Two of these close round each large joint of a robot arm and hold its two round aluminium ends face to face. The contact plane is z = 0. Below it, one end has a rib 98 mm across and 3 mm thick with a flat back; above it, the other has a 98 mm rib, 2 mm thick at its rim, whose back slopes at 20° and grows thicker inward. Behind both ribs the necks are 93 mm. The space between the shoulders runs from z = -6 to z = 5, and a rubber band that seats on 117 mm goes over the outside. The joint must resist 170 N m, in bending or in torque, and come apart for repair. Ten go into each robot: 200 a year.

The coned rib invites a wedge. A groove with the same 20° flank turns the pull of two M4 screws into an estimated 30 kN across the faces. That holds 30 kN × 93 mm/4 = 700 N m of bending and, with a friction of 0.15, about 210 N m of torque.

The wedge works only if nothing else touches. So the bore is 94.5 mm and the groove's floor 99.5 mm, 0.75 mm clear of necks and ribs, and a closed pair keeps a 3 mm gap at the split. The half is 10.4 mm wide and 117 mm across, to go under the band.

Each half has one clearance hole with a pocket for the screw's head and one thread 10 mm deep, so both halves are the same piece. The groove's lips bend at about 130 MPa, which 7075 takes with a wide margin. The ring is turned whole, then milled in two.

The model, in CadQuery:

```python
"""Port clamp half. Two like halves close over the ribs of port and flange. With 2.4 N m on the two screws, the greased 20 degree flank draws the faces together with 30 kN:
they stay shut up to 700 N m of bending, and carry 210 N m of torque by their own friction.
Here the contact plane lies at z = -5, with the port below it and the flange above: add 5 to a z of this program for the brief's."""

import math
import cadquery as cq

PITCH = {2: 0.4, 3: 0.5, 4: 0.7, 5: 0.8, 6: 1.0, 8: 1.25, 10: 1.5, 12: 1.75, 16: 1.5}  # M16 is a fine thread
CORE = {2: 1.6, 3: 2.5, 4: 3.3, 5: 4.2, 6: 5.0, 8: 6.8, 10: 8.5, 12: 10.2, 16: 14.5}
CLEAR = {2: 2.4, 3: 3.4, 4: 4.5, 5: 5.5, 6: 6.6, 8: 9, 10: 11, 12: 13}
LEAD = 0.5
PORT_SEAT, PORT_DEPTH = 117, 11
CLAMP_FACE, CLAMP_RIB, CLAMP_NECK = -5, 98, 93
CLAMP_PORT_RIB, CLAMP_FLANGE_RIB, CLAMP_FLANK = 3, 2, 20
CLAMP_AIR, CLAMP_GAP, CLAMP_TAKE_UP = 0.3, 3, 0.75
CLAMP_SCREW_R, CLAMP_HEAD_SEAT, CLAMP_HEAD_ROOM, CLAMP_THREAD = 54, 7, 8, 10

RIB_BACK = CLAMP_FACE - CLAMP_PORT_RIB
CLAMP_LOW, CLAMP_TOP = CLAMP_AIR - PORT_DEPTH, -CLAMP_AIR
CLAMP_BORE, CLAMP_FLOOR = CLAMP_NECK + 2 * CLAMP_TAKE_UP, CLAMP_RIB + 2 * CLAMP_TAKE_UP  # both stay clear, so that the clamp bears on its flanks alone


def flank_z(d):
    """The coned back of a flange's rib, at a diameter."""
    return CLAMP_FACE + CLAMP_FLANGE_RIB + (CLAMP_RIB - d) / 2 * math.tan(math.radians(CLAMP_FLANK))


def clamp_profile():
    """The half section of the clamp ring, as (radius, z) corners."""
    bore, floor, outer, edge = CLAMP_BORE / 2, CLAMP_FLOOR / 2, PORT_SEAT / 2, 0.3
    return [
        (bore + LEAD, CLAMP_LOW),
        (outer - edge, CLAMP_LOW),
        (outer, CLAMP_LOW + edge),
        (outer, CLAMP_TOP - edge),
        (outer - edge, CLAMP_TOP),
        (bore, CLAMP_TOP),
        (bore, flank_z(CLAMP_BORE)),
        (floor, flank_z(CLAMP_FLOOR)),
        (floor, RIB_BACK),
        (bore, RIB_BACK),
        (bore, CLAMP_LOW + LEAD),
    ]


split = CLAMP_GAP / 2
screw_z = (CLAMP_LOW + CLAMP_TOP) / 2

# ring, cut off at the split
half = cq.Workplane("XZ").polyline(clamp_profile()).close().revolve(360, (0, 0), (0, 1))
half = half.cut(cq.Workplane("XZ", origin=(0, split, 0)).rect(2 * PORT_SEAT, 2 * PORT_SEAT).extrude(PORT_SEAT))

# room for the screw head, open to the outside
head_room = (
    cq.Workplane("XZ", origin=(CLAMP_SCREW_R, CLAMP_HEAD_SEAT, screw_z))
    .center(CLAMP_HEAD_ROOM, 0)
    .slot2D(3 * CLAMP_HEAD_ROOM, CLAMP_HEAD_ROOM)
    .extrude(-CLAMP_SCREW_R)
)

# clearance hole from the split to the head's seat
clearance = (
    cq.Workplane("XZ", origin=(CLAMP_SCREW_R, split, screw_z))
    .circle(CLEAR[4] / 2)
    .extrude(-(CLAMP_HEAD_SEAT - split))
)

# blind M4 thread with its core hole and drill point
core_r = CORE[4] / 2
core_depth = CLAMP_THREAD + 3 * PITCH[4]
thread = (
    cq.Workplane("XY", origin=(-CLAMP_SCREW_R, split, screw_z))
    .polyline([
        (0, -0.2),
        (4 / 2, -0.2),
        (4 / 2, CLAMP_THREAD),
        (core_r, CLAMP_THREAD),
        (core_r, core_depth),
        (0, core_depth + 0.6 * core_r),
    ])
    .close()
    .revolve(360, (0, 0), (0, 1))
)

result = half.cut(head_room).cut(clearance).cut(thread)
```
